Background: the gearbox in each foot of a toy robot uses two double gears in series, and one design must serve both places.

Requirements:
- Teeth are module 0.5, 20°.
- Input: a 10-tooth pinion, profile shift +0.2, on 9 mm centres in both places.
- The second gear's wheel starts 2.6 mm further along the axis than the first's.
- Output of the second: a 24-tooth gear, shift -0.2, on 8.5 mm centres. It lies 2.15 to 4.6 mm from the wheel's outer face.
- Each turns on a fixed Ø2 steel pin, greased once. The first has 4.9 mm between its end faces.
- Wells round the gears: Ø14.3 at the smallest.
- The motor's pinion passes 0.85 mm from the second gear's wheel face.
- Speeds: about 1,030 and 400 rpm. Peak force on the last mesh: 2.7 N.
- 400,000 a year.

The centres fix the tooth counts. The wheel needs 2 × 9/0.5 − 10 = 26 teeth and the pinion 2 × 8.5/0.5 − 24 = 10, so each gear steps down 2.6:1.

Ten teeth are few and would be undercut at the root. A shift of +0.2 on the pinion thickens them, and -0.2 on the wheel keeps the centres at 9 mm. The wheel is then Ø13.7 and clears its well.

The wheel is 1.5 mm wide and the pinion 3.1 mm long, 4.6 mm together, which leaves 0.3 mm of end play in the 4.9 mm. The pinion's length covers both the next wheel and the 24-tooth gear, and the wheel stays 0.65 mm clear of that gear.

Moulded acetal runs quietly on a steel pin, in a Ø2.1 bore. At 2.7 N the pinion's teeth see 2.7/(2.45 × 0.5 × 0.25), about 9 MPa. The gate is on the wheel, outside the face that it runs on.

The part in CadQuery (millimetres):

```python
"""Step gear."""

import math
import cadquery as cq

PIN_D = 2
MODULE = 0.5
BACKLASH = 0.06
PINION_TEETH = 10
STEP_TEETH = 26
SHIFT = 0.2
GEAR_FACE = 1.5
PINION_FACE = 3.1


def teeth(count, shift, addendum=0.9):
    """An involute gear's outline, 20 degrees, with a tooth on +x."""
    alpha, pitch = math.radians(20), MODULE * count / 2
    base, root, tip = pitch * math.cos(alpha), pitch + MODULE * (shift - 1.2), pitch + MODULE * (shift + addendum)
    thick = (MODULE * (math.pi / 2 + 2 * shift * math.tan(alpha)) - BACKLASH) / (2 * pitch) + math.tan(alpha) - alpha
    flank = []
    for r in (base, base + (tip - base) * 0.4, tip):
        a = math.acos(base / r)
        flank.append((r, thick - math.tan(a) + a))
    foot = flank[0][1]

    outline = cq.Workplane("XY")
    for k in range(count):
        def point(r, turn):
            angle = turn + k * math.tau / count
            return r * math.cos(angle), r * math.sin(angle)

        up = [point(r, -a) for r, a in flank]
        down = [point(r, a) for r, a in reversed(flank)]
        start = point(root, -foot)
        outline = outline.lineTo(*start) if k else outline.moveTo(*start)
        outline = (
            outline.lineTo(*up[0])
            .threePointArc(up[1], up[2])
            .lineTo(*down[0])
            .threePointArc(down[1], down[2])
            .lineTo(*point(root, foot))
        )
    return outline.close()


def make_step_gear():
    gear = teeth(STEP_TEETH, -SHIFT).extrude(GEAR_FACE)
    pinion = teeth(PINION_TEETH, SHIFT).extrude(GEAR_FACE + PINION_FACE)
    bore = cq.Workplane("XY", origin=(0, 0, -1)).circle((PIN_D + 0.1) / 2).extrude(8)
    return gear.union(pinion).cut(bore)


result = make_step_gear()
```
